The rear end of a drone's pod needs a wall that carries a 35 cc petrol engine and keeps its compartment apart from the rest. Measured from the crank's axis, sideways and up, four M6 rubber mounts sit at 38 each way, the cowl's M4 screws at ±62, -49 and ±72, +37, a fuel line and a throttle lead pass at ±10, +26, and an ignition unit with a 40 by 24 mm case is let in at 69 below, on 2.9 mm tapping screws 52 mm apart; the pod inside is 197.5 mm wide at 23 up at its rear end, where the wall's rear face lies, and widens forward by 0.25 mm a side per millimetre; its floor is 98 below and the deck under the wing 86 above. The propeller pushes forward with 85 N and the engine's weight at 4 g adds about 50 N on each upper mount, with fuel, heat and vibration; yearly need 40.

The wall is flat and full of holes, so it is laser-cut. Plywood conducts little heat, damps vibration and glues directly to the pod. It is varnished against fuel.

It is 6 mm thick, which gives full depth to 6 mm self-tapping inserts for the cowl's screws. Their holes are 5.5 mm. The propeller's thrust presses the mounts against the wall, so only the engine's weight pulls on the M6 studs. Their holes are 6.6 mm, and large washers in front must spread the nuts' pressure on the wood.

The outline follows the pod's inside at the wall's rear face, with a 0.18 mm glue line. Over the wall's 6 mm the pod widens forward by 1.5 mm a side, so at the front face the gap at the sides is 1.7 mm, and the adhesive must be one that fills it.

The top is cut level 86 mm above the crank, and its edge is glued to the wing's deck, whose underside lies 0.2 to 0.3 mm higher there and so leaves room for the glue. A cut 3 mm lower would leave a slot about 140 mm wide that lets fumes and flame from the engine into the pod.

A 41 × 25 mm window lets the ignition unit's case through, with 2.3 mm pilot holes beside it. Two 10 mm holes take grommets for the fuel line and the throttle lead.

The part in build123d (millimetres):

```python
"""Firewall, flat: x runs across the pod, y up and z aft. The crank's axis is at x = 0, y = 335."""

import math
from build123d import *

BOND = 0.18  # glue line
CLEAR = {2: 2.4, 3: 3.4, 4: 4.5, 5: 5.5, 6: 6.6}  # clearance holes
WOOD_PILOT = 5.5
PILOT = {2.2: 1.7, 2.9: 2.3}  # for tapping screws
WING_Z = 424
NOSE_X = -708
NOSE_Z = 278
NOSE_JOINT = -560
FULL_X = -395
TAPER_X = 220
POD_END = 297
BELLY_Z, SEAM_Z, TOP_Z, POD_HALF, END_HALF, POD_CORNER, POD_DRAFT = 236, 358, 447, 110, 100, 36, 3
POD_WALL = 1.25
FIREWALL_T = 6
COWL_SCREWS = [(k * y, z) for y, z in ((62, 286), (72, 372)) for k in (-1, 1)]
IGNITION, IGNITION_Z, IGNITION_PITCH = (40, 24, 54), 266, 52  # it is let through the firewall from behind
THRUST_Z = 335
BUFFER_PITCH = 76
CUT = Mode.SUBTRACT
SIDES = (-1, 1)  # left, right


def sin(a):
    return math.sin(math.radians(a))


def cos(a):
    return math.cos(math.radians(a))


def tan(a):
    return math.tan(math.radians(a))


def grid(a, b, x=0, y=0):
    """The corners of an a by b pattern about x, y."""
    return [(x + i * a / 2, y + j * b / 2) for i in SIDES for j in SIDES]


def outline(runs):
    """A face inside a closed chain of runs: two points are a line, three an arc, four a Bezier curve."""
    kinds = {2: Edge.make_line, 3: Edge.make_three_point_arc, 4: Edge.make_bezier}
    return Face(Wire([kinds[len(run)](*run) for run in runs]))


def pod_station(x, inset=0):
    """Half width, belly, seam and top of the pod at x."""
    def swell(until, power):
        run = min((x - NOSE_X - inset) / (until - NOSE_X - inset), 1)
        return (1 - (1 - run) ** power) ** (1 / power)
    taper = (POD_HALF - END_HALF) * (max(x - TAPER_X, 0) / (POD_END - TAPER_X)) ** 2
    return ((POD_HALF - inset) * swell(FULL_X, 2) - taper, NOSE_Z - (NOSE_Z - BELLY_Z - inset) * swell(NOSE_JOINT - 5, 2),
            NOSE_Z + (SEAM_Z - NOSE_Z) * swell(NOSE_JOINT - 5, 1.5), NOSE_Z + (TOP_Z - NOSE_Z - inset) * swell(FULL_X, 1.9))


def hull(half, belly, seam, top, inset=0, side=0, skirt=0):
    """A section with flat belly, round bilges, drafted sides and an elliptic top; or only what lies above (side 1) or below the seam (-1)."""
    r = POD_CORNER * math.tanh(0.8 * (half + inset) / POD_CORNER) - inset if half > 20 else 0.7 * half
    flat = half - (seam - belly) * tan(POD_DRAFT) - r * tan(45 - POD_DRAFT / 2)
    bilge = [(flat + r * sin(a), belly + r - r * cos(a)) for a in (0, 45, 90 - POD_DRAFT)]
    lower = [bilge, [bilge[-1], (half, seam)]]
    upper = [[(half, seam), (half, seam + 0.55 * (top - seam)), (0.55 * half, top), (0, top)]]
    lip = (half + skirt * tan(POD_DRAFT), seam - side * skirt)
    right = {0: lower + upper, -1: lower + [[(half, seam), lip]] * bool(skirt), 1: [[lip, (half, seam)]] * bool(skirt) + upper}[side]
    left = [[(-y, z) for y, z in run[::-1]] for run in right[::-1]]
    roof = [[right[-1][-1], left[0][0]]] if side < 0 else []
    return outline(right + roof + left + [[left[-1][-1], right[0][0]]])


BUFFERS = grid(BUFFER_PITCH, BUFFER_PITCH, 0, THRUST_Z)
WAY_D, FIREWALL_WAYS = 10, [(-10, 361), (10, 361)]  # fuel line, throttle lead
IGNITION_SCREWS = [(k * IGNITION_PITCH / 2, IGNITION_Z) for k in SIDES]

wall = POD_WALL + BOND
with BuildPart() as firewall:
    with BuildSketch():
        add(hull(*pod_station(POD_END, wall), wall))
        with Locations((0, WING_Z - 3)):  # the top edge is glued to the wing's deck
            Rectangle(300, 100, align=(Align.CENTER, Align.MIN), mode=CUT)
        for places, d in ((BUFFERS, CLEAR[6]), (COWL_SCREWS, WOOD_PILOT), (FIREWALL_WAYS, WAY_D), (IGNITION_SCREWS, PILOT[2.9])):
            with Locations(*places):
                Circle(d / 2, mode=CUT)
        with Locations((0, IGNITION_Z)):
            RectangleRounded(IGNITION[0] + 1, IGNITION[1] + 1, 3, mode=CUT)
    extrude(amount=FIREWALL_T)

result = firewall.part
```
